- Lifts the tail of an underwater vehicle: at least 2.2 kg of lift from each of two blocks, one per side, down to 500 m.
- Datum: aft end of the next buoyancy block, on the vehicle's axis; x runs aft.
- Inner neighbour: a flat upright plate, its outer face 64 mm from the axis, with M5 nuts at x = 72 and 207, 30 mm above and below the axis.
- Outer neighbour: a round skin about the axis, inner radius 162 mm at x = 0, 150 mm at x = 134 and 129 mm at x = 268.
- Steering gear starts at x = 268.
- The block must come off with the skin removed and the plate in place.
- Load: its own lift, and its weight at 2 g on deck.
- 20 a year.

Lift comes from volume, so the block fills the space between plate and skin. I rout it from closed-cell foam of 360 kg/m³, rated to 550 m; at 20 a year a casting mould would not pay.

The shape is a slice of a cone, 260 mm long, flat on the plate. Its outer radius falls from 160 to 128 mm, about 2 mm inside the skin at both ends. A straight cone is simple to cut and gives away only about 6 mm in the middle. The volume is about 3.8 L, so the lift is 3.8 x (1.025 − 0.36) = 2.5 kg.

The long edges are cut off where the foam would be thinner than 10 mm, since a feather edge would crumble. Four pockets of 20 mm let short M5 screws and wide washers clamp on a 22 mm floor rather than the full depth. The block is symmetrical about its middle line, so the same part fits both sides.

The part in FreeCAD (millimetres):

```python
"""Stern foam. X runs aft from the large end, which lies 2 mm aft of the brief's datum; Z runs outward from the plate's outer face, 64 mm from the vehicle's axis."""

import math
import FreeCAD as App
import Part
from FreeCAD import Vector

HULL_D = 350
HULL_R = HULL_D / 2
CHEEK_U = 60
CHEEK_T = 4
CHEEK_OUT = CHEEK_U + CHEEK_T
FOAM_L, FOAM_EDGE, FOAM_FLOOR, FOAM_POCKET_D = 260, 10, 22, 20
STERN_FOAM_BOLTS = [(x, v) for x in (70, 205) for v in (30, -30)]
STERN_FOAM_R = (160, 128)


def post(d, start, end, spots):
    return [Part.makeCylinder(d / 2, end - start, Vector(x, y, start)) for x, y in spots]


def polygon(points, z):
    corners = [Vector(x, y, z) for x, y in points]
    return Part.Face(Part.makePolygon(corners + corners[:1]))


def foam_outline(radii):
    large, small = (math.sqrt(r ** 2 - (CHEEK_OUT + FOAM_EDGE) ** 2) for r in radii)
    return polygon([(0, -large), (FOAM_L, -small), (FOAM_L, small), (0, large)], 0)


radii = STERN_FOAM_R
bolts = STERN_FOAM_BOLTS

profile = polygon([(0, 0), (FOAM_L, 0), (FOAM_L, radii[1]), (0, radii[0])], -CHEEK_OUT)
block = profile.revolve(Vector(0, 0, -CHEEK_OUT), Vector(1, 0, 0), 180)
block = block.common(foam_outline(radii).extrude(Vector(0, 0, HULL_R)))
block = block.cut(post(FOAM_POCKET_D, FOAM_FLOOR, HULL_R, bolts))
block = block.cut(post(6, -1, FOAM_FLOOR + 0.5, bolts))

result = block
Part.show(result)
```
